On top of a robot's forearm a small steel plate carries two sockets for the gripper's wiring. Design the seal under it.

From the plate's centre, x along the forearm and y across:

- Plate: 45 × 60 mm, corners R4
- Opening below: x −10.5 to 11.5, y ±23, corners R9
- M3 screws at x ±17.5, y ±24; their threads run through the casting and are sealed with threadlocker
- Three of them have Ø4 shoulders that keep the plate 1 mm above the casting
- The one at (−17.5, −24) clamps a Ø6 × 1 mm toothed washer, which must touch bare metal above and below
- Water can stand on this face, and the forearm also rolls over
- IP65
- Yearly need: 800

Water can stand here, so the foam must be closed-cell: nitrile sheet of 1.5 mm, pressed to the 1 mm that the screws' shoulders leave.

The seal keeps the plate's full outline and is open only over the casting's window. That gives 12 and 11 mm of foam along the two long sides and 7 mm at the ends.

Three holes are 3.5 mm and stretch over the 4 mm shoulders, so water can't follow the screws down. The corner at (−17.5, −24) has a 6 mm hole instead, where the toothed washer lies in the foam and touches both metals. No foam hugs that screw, so there the threadlocker alone keeps water from following the thread into the casting. It is the tightest spot: 2 mm of foam is left toward the plate's edge and about 7 mm toward the opening.

Outline, window and four holes are stamped out together with a steel-rule die, the cheapest tool for a flat soft part.

CAD program (build123d, mm):

```python
"""Hand gasket, flat on z = 0. The plate's centre lies at x = 83.5, y = 0."""

import math
from collections import namedtuple
from build123d import *

def polar(r, angle, at=(0, 0)):
    return at[0] + r * math.cos(math.radians(angle)), at[1] + r * math.sin(math.radians(angle))


def grid(us, vs):
    return [(u, v) for u in us for v in vs]


def oblong(u0, u1, v0, v1, r):
    """A rectangle with round corners. Every outline is such a list of arcs (u, v, radius), anticlockwise; a negative radius is hollow."""
    return [(u1 - r, v0 + r, r), (u1 - r, v1 - r, r), (u0 + r, v1 - r, r), (u0 + r, v0 + r, r)]


FOAM, GASKET = 1.5, 1
CoverScrew = namedtuple("CoverScrew", "head head_h shoulder thread slot")
COVER_SCREW = {3: CoverScrew(7, 1.8, 4, 4.5, 0.8), 4: CoverScrew(8.5, 2.4, 5.5, 6, 1), 6: CoverScrew(13, 3.1, 8, 9, 1.6)}
GASKET_HOLE, LID_HOLE, COVER_HOLE = ({m: size.shoulder + play for m, size in COVER_SCREW.items()} for play in (-0.5, 0.5, 0.9))
SERRATED = {3: (3.2, 6, GASKET), 4: (4.3, 8, GASKET)}
HAND_PLATE = oblong(61, 106, -30, 30, 4)
HAND_SCREWS = grid((66, 101), (-24, 24))
HAND_WINDOW = oblong(73, 95, -23, 23, 9)
PLANES = {"X": Plane.YZ, "Y": Plane.XZ, "Z": Plane.XY}
CUT = Mode.SUBTRACT


def point(axis, level, at=(0, 0)):
    place = list(at)
    place.insert("XYZ".index(axis[-1]), level)
    return Vector(*place)


def way(side):
    return point(side, -1 if side[0] == "-" else 1)


def plane(axis, level):
    return Plane(point(axis, level), PLANES[axis].x_dir, PLANES[axis].z_dir)


def seat(side, level, at=(0, 0), turn=0):
    """A place whose z looks toward that side and whose x is turned from u toward v."""
    return Plane(point(side, level, at), point(side, 0, polar(1, turn)), way(side)).location


def arc_points(arcs, inset=0, least=3):
    """Start, middle and end of each arc of an outline; an inset leaves its corners no sharper than least."""
    normals = [math.degrees(math.atan2(b[1] - a[1], b[0] - a[0]) - math.acos((a[2] - b[2]) / math.dist(a[:2], b[:2]))) for a, b in zip(arcs, arcs[1:] + arcs[:1])]
    bends = []
    for k, (u, v, r) in enumerate(arcs):
        start = normals[k - 1]
        sweep = (normals[k] - start) % 360 - (360 if r < 0 else 0)
        radius = max(r - inset, min(r, least)) if r > 0 else r - inset
        centre = polar((r - inset - radius) / math.cos(math.radians(sweep / 2)), start + sweep / 2, (u, v))
        bends.append([polar(radius, start + sweep * share, centre) for share in (0, 0.5, 1)])
    return bends


def outline(arcs, inset=0):
    """The face inside arcs that are joined by their tangents."""
    if len(arcs) == 1:
        return Face(Wire.make_circle(arcs[0][2] - inset, Plane((*arcs[0][:2], 0))))
    bends = arc_points(arcs, inset)
    return Face(Wire([edge for a, b in zip(bends, bends[1:] + bends[:1]) for edge in (Edge.make_three_point_arc(*a), Edge.make_line(a[2], b[0]))]))


def prism(axis, arcs, start, end, inset=0, draft=0, edge=0, mode=Mode.ADD, bevel=False):
    """An extruded outline, with draft toward its end and a rounded or bevelled edge there."""
    with BuildPart(mode=Mode.PRIVATE) as tool:
        extrude(outline(arcs, inset), amount=abs(end - start), dir=(0, 0, 1), taper=draft)
        if edge:
            (chamfer if bevel else fillet)(tool.faces().sort_by(Axis.Z)[-1].edges(), edge)
    onward = PLANES[axis].z_dir.dot(point(axis, end - start)) > 0
    add(plane(axis, start).location * (tool.part if onward else tool.part.mirror(Plane.XY)), mode=mode)


def rod(axis, d, start, end, places=((0, 0),), mode=Mode.ADD):
    with Locations(*[seat("+" + axis, (start + end) / 2, at, 97) for at in places]):
        Cylinder(d / 2, abs(end - start), mode=mode)


def plate(arcs, thickness, holes=(), windows=(), inset=0, limit=None):
    """holes: pairs of a diameter and its places; limit: the u at which the outline is cut off."""
    with BuildPart() as sheet:
        prism("Z", arcs, 0, thickness, inset)
        for window in windows:
            prism("Z", window, 0, thickness, mode=CUT)
        for d, places in holes:
            rod("Z", d, 0, thickness, places, CUT)
        if limit:
            split(bisect_by=Plane.YZ.offset(limit), keep=Keep.BOTTOM)
    return sheet.part


def gasket(arcs, m, screws, window, band=0, inset=0, limit=None):
    """Closed-cell nitrile foam at its free thickness, open inside window less band, with an eye that hugs each screw"""
    with BuildPart() as opening:
        prism("Z", window, 0, FOAM, band)
        rod("Z", GASKET_HOLE[m] + 6.4, 0, FOAM, screws, CUT)
    with BuildPart() as seal:
        add(plate(arcs, FOAM, [(GASKET_HOLE[m], screws)], inset=inset, limit=limit))
        add(opening.part, mode=CUT)
    return seal.part


def lid_gasket(arcs, m, screws, window, **sizes):
    """A metal lid's gasket, whose first eye takes the serrated washer."""
    with BuildPart() as seal:
        add(gasket(arcs, m, screws, window, **sizes))
        rod("Z", SERRATED[m][1], 0, FOAM, screws[:1], CUT)
    return seal.part


result = lid_gasket(HAND_PLATE, 3, HAND_SCREWS, HAND_WINDOW)
```
